We need the small gear for a toy aircraft's motor; 200,000 a year. Heights count from the motor's front face.

The motor's shaft is 2 mm, with a knurl of 2.02 mm from 3 to 8 mm up, and ends at 8.5 mm. The mating wheel is plastic: 61 teeth, module 0.5, 20° pressure angle, profile shift -0.35, teeth thinned by 0.11 mm. Its axis is 18 mm away. Its teeth lie between 3.7 and 7.7 mm up and can drop by 0.2 mm.

Total backlash should be 0.15 mm. At full throttle the motor turns at 28,800 rpm and passes about 8 mN m. The motor is replaced with the gear on its shaft, through a 7.1 mm hole. There is no lubrication beyond a dab of grease at assembly, and some dust gets in.

Centres of 18 mm at module 0.5 make 72 teeth in all, so this gear has 11. That few would be undercut by a hob unless shifted by (17 - 11)/17 = 0.35, which also balances the wheel's -0.35 and keeps the centres at 18 mm. Thinning the teeth by 0.04 mm completes the backlash.

The tip circle is then 6.85 mm, which passes the 7.1 mm hole. The root circle is 4.6 mm and leaves 1.3 mm of metal round the bore, enough for a press fit on the knurl.

Free-cutting brass suits it: blanks are turned, drilled and reamed from bar, then hobbed. It holds its press fit when the motor runs hot, and runs well against plastic.

I make it 5.5 mm long and flush with the shaft's end. It covers the wheel's teeth by 0.7 mm below and 0.8 mm above, so the 0.2 mm drop never uncovers them. A 0.3 mm chamfer at the bore's lower mouth starts it on the shaft.

CAD program (CadQuery, mm):

```python
"""Pinion."""

import math
import cadquery as cq

MODULE = 0.5
PINION_TEETH = 11
SHIFT = 0.35
PINION_BACKLASH = 0.04
MOTOR_SHAFT = 2
PINION_LONG = 5.5


def tan(degrees):
    return math.tan(math.radians(degrees))


def gear_outline(teeth, shift, backlash):
    """Teeth of 20 degrees, with a tooth on +x. Each flank is drawn as one arc, within 0.02 mm of the involute that the hob cuts."""
    pitch_r = MODULE * teeth / 2
    base, tip, root = pitch_r * math.cos(math.radians(20)), pitch_r + MODULE * (1 + shift), pitch_r + MODULE * (shift - 1.25)
    involute = lambda r: math.sqrt((r / base) ** 2 - 1) - math.acos(base / r) if r > base else 0
    half = lambda r: math.degrees((MODULE * (math.pi / 2 + 2 * shift * tan(20)) - backlash) / (2 * pitch_r) + involute(pitch_r) - involute(r))
    at = lambda r, angle: (r * math.cos(math.radians(angle)), r * math.sin(math.radians(angle)))
    flank, step = (root + tip) / 2, 360 / teeth
    outline = cq.Workplane("XY").moveTo(*at(root, -half(root)))
    for middle in (k * step for k in range(teeth)):
        outline = (
            outline.threePointArc(at(flank, middle - half(flank)), at(tip, middle - half(tip)))
            .lineTo(*at(tip, middle + half(tip)))
            .threePointArc(at(flank, middle + half(flank)), at(root, middle + half(root)))
        )
        if middle < (teeth - 1.5) * step:
            outline = outline.lineTo(*at(root, middle + step - half(root)))
    return outline.close()


def make_pinion():
    """Brass, pressed on the motor's shaft; z = 0 is its lower end, 3 mm above the motor's front face"""
    return (
        gear_outline(PINION_TEETH, SHIFT, PINION_BACKLASH)
        .moveTo(0, 0)
        .circle(MOTOR_SHAFT / 2)
        .extrude(PINION_LONG)
        .edges(cq.selectors.NearestToPointSelector((0, 0, 0)))
        .chamfer(0.3)
    )


result = make_pinion()
```
